Two 607 ball bearings (7 × 19 × 6 mm) sit in a closed plastic caster wheel, with their inner faces 21 mm apart, and something has to keep their outer rings from walking towards each other. The part turns with the outer rings. It must stay clear of the inner rings, 10.8 mm in diameter, and of the 7 mm axle, and fit within the bearings' 19 mm. The worst sideways push on the wheel is the mower's weight, 155 N. Each mower has two such wheels, which makes 100,000 pieces a year.

All this part does is hold a distance, so a plain piece of tube is enough. It is sawn from drawn 6061-T6, 18 mm outside with a 1.5 mm wall, and tumbled to take off the burrs, which might otherwise get into the bearings.

The 15 mm bore leaves 2.1 mm all round the inner rings, and 18 mm outside keeps it within the bearings. It therefore touches only the outer rings, and turns with them.

The length of 21 mm is the one size that matters: too short, and the bearings can shift; too long, and the wheel won't close. The full side load gives 155 / 78 mm² = 2 MPa, so strength doesn't decide anything. Aluminium is chosen over plastic because it doesn't creep, and so keeps that length.

CAD program (CadQuery, mm):

```python
"""Caster spacer. Keeps the bearings' outer rings against their shoulders."""

import cadquery as cq

CASTER_BEARING_Z = 10.5
SPACER_D = 18
SPACER_WALL = 1.5

bore = SPACER_D - 2 * SPACER_WALL
outside = SPACER_D
length = 2 * CASTER_BEARING_Z

result = cq.Workplane("XY").circle(outside / 2).circle(bore / 2).extrude(length)
```
